The front end of a steered airway catheter needs a soft nose. Behind it is the last magnetic segment, a firm, powder-filled silicone rod with a square-cut end face, 2 mm across.

The nose slides along airway walls with a force below 2 mN, at room temperature, and meets the edges of forks. It carries no tool. It must not come off, and it must not stand out beyond the rod's 2 mm anywhere. Length is scarce: the feeder's stroke leaves less than 1 mm for it. We need 30 a year.

The segment's cut edge is firm and square and would catch on a fork, so the nose has to cover the whole face and be softer than it. Shore 00-30 silicone, cast directly on the segment, cures to the filled silicone and needs no glue on so small a face. It needs no mould of its own either: it is poured in one red shot with the catheter's soft flexures, in the straight split mould where all the segments lie.

It is 2 mm across, flush with the rod, and 0.5 mm long, within the room left. The front edge is rounded by 0.3 mm. That leaves a flat of 1.4 mm in front and a 0.2 mm straight rim at the bond, so the cap does not thin to a feather edge where it would peel.

The remains of the casting gates are trimmed flush.

The model, in CadQuery:

```python
"""Tip cap. The soft end of the red shot, ahead of the last segment."""

import cadquery as cq

BODY_D = 2
CAP_L, CAP_EDGE_R = 0.5, 0.3


def rod(length):
    """Shore 00-30 silicone with 0.1% red pigment."""
    return cq.Workplane("YZ").circle(BODY_D / 2).extrude(length)


cap = rod(CAP_L).faces(">X").edges().fillet(CAP_EDGE_R)

result = cap
```
